Two bearings, 28 mm in outside diameter, hold the screw of a linear slide, and this part keeps their outer rings in place against up to 2,100 N of pull. The rings' face lies 1.5 mm inside the housing's face, which has M3 threads on a 24 by 26 mm rectangle about the screw's axis. The outer rings' flat face begins at 23.6 mm across. The inner rings, 17.1 mm across, a 16 mm spacer and the 16 mm screw turn within it and must not be touched. Guide blocks pass 16.9 mm to either side of the axis, and the carriage comes within 7.5 mm of the rings' face after a hard stop. Dry indoor use, 1,000 a year.

It must clamp the rings and not the housing. A 2 mm spigot reaches 1.5 mm in to the rings, which leaves a 0.5 mm gap under the flange at the rings' nominal width. The flange therefore bends across that gap when tightened, and only 4 mm of thickness fits comfortably in front. That decides for C45 steel, about three times as stiff as aluminium.

Four M3 screws share the pull at 525 N each, about 104 MPa on their 5 mm² stress areas. They are countersunk, so nothing stands beyond 6 mm from the rings.

The cap is 33 mm wide, 0.4 mm clear of each passing block, and 35 mm high. Its 17 mm bore clears the screw by 0.5 mm all round. A recess 24 mm across and 0.5 mm deep keeps it off the inner ring. Spigot, thrust face and the 3.4 mm screw holes are milled in one set-up, the countersinks from the other side in a second.

CAD program (CadQuery, mm):

```python
"""Bearing cap. Its spigot bears on the outer rings at z = 0."""

import cadquery as cq

CLEAR = {2: 2.2, 3: 3.4, 4: 4.5, 5: 5.5}
COUNTERSINK = 6.9  # ISO 10642 M3
BEARING_D = 28
CAP_W, CAP_H, CAP_T, CAP_CORNER = 33, 35, 4, 4  # the guide blocks pass beside it
CAP_SPIGOT, CAP_BORE, CAP_RECESS = 2, 17, 0.5
CAP_SCREW_PITCH = (24, 26)
CAP_PLAY = 0.1
ABUTMENT_D = 24
CAP_BOLTS = [(i * CAP_SCREW_PITCH[0] / 2, j * CAP_SCREW_PITCH[1] / 2) for i, j in ((1, 1), (-1, 1), (-1, -1), (1, -1))]

spigot = (
    cq.Workplane("XY")
    .circle((BEARING_D - CAP_PLAY) / 2)
    .extrude(CAP_SPIGOT)
    .faces("<Z")
    .edges()
    .chamfer(0.3)
)

cap = (
    cq.Workplane("XY", origin=(0, 0, CAP_SPIGOT))
    .rect(CAP_W, CAP_H)
    .extrude(CAP_T)
    .edges("|Z")
    .fillet(CAP_CORNER)
    .union(spigot)
    .faces(">Z")
    .workplane(origin=(0, 0, 0))
    .hole(CAP_BORE)
    .cut(cq.Workplane("XY").circle(ABUTMENT_D / 2).extrude(CAP_RECESS))  # clears the inner ring
    .faces(">Z")
    .workplane(origin=(0, 0, 0))
    .pushPoints(CAP_BOLTS)
    .cskHole(CLEAR[3], COUNTERSINK, 90)
)

result = cap
```
